Our drone lands on four springy glass-fibre rods, 8 mm in diameter, that slope outward at 40° below the horizontal. Design what goes on the end of each. As a leg bends on landing, its tip moves outward over grass, gravel or tarmac and must slide, not dig in. The angle to the ground changes as it does so. The worst landing puts 135 N straight up on one foot. The rod's cut end must be covered, and the foot must never drop off in flight. Wet ground is normal. We need 80 a year, and every gram counts.

A ball touches the ground in the same way at any angle, so the foot is a 24 mm sphere. It slides as the leg spreads, where an edge would catch.

A 13 mm neck reaches 22 mm back from the ball's centre along the rod. The 8.3 mm bore ends at that centre, which leaves 12 mm of solid nylon under the rod's end and covers its cut fibres. Of the 135 N, about 103 N acts across the rod and 87 N along it. The long socket carries the first and the bottom of the bore the second. The 0.3 mm of play leaves room for epoxy, which holds the foot on. The neck's end is chamfered by 0.6 mm.

PA12 is tough and slides well. Printed in powder, 80 a year need no mould, and the feet fill gaps between larger pieces in a build. They stay unpainted, since paint would scrape off.

The model, in build123d:

```python
"""Foot. A ball that slides on the ground as its leg springs outward"""

from build123d import *

LEG_D = 8
FOOT_D, FOOT_NECK = 24, (13, 22)
BOND = 0.3  # play across what is bonded in a printed or laser-cut piece
HIGH = (Align.CENTER, Align.CENTER, Align.MAX)

with BuildPart() as foot:
    Sphere(FOOT_D / 2)
    Cylinder(FOOT_NECK[0] / 2, FOOT_NECK[1], align=HIGH)
    Cylinder((LEG_D + BOND) / 2, FOOT_NECK[1], align=HIGH, mode=Mode.SUBTRACT)
    chamfer(foot.edges().group_by(Axis.Z)[0], 0.6)

result = foot.part
```
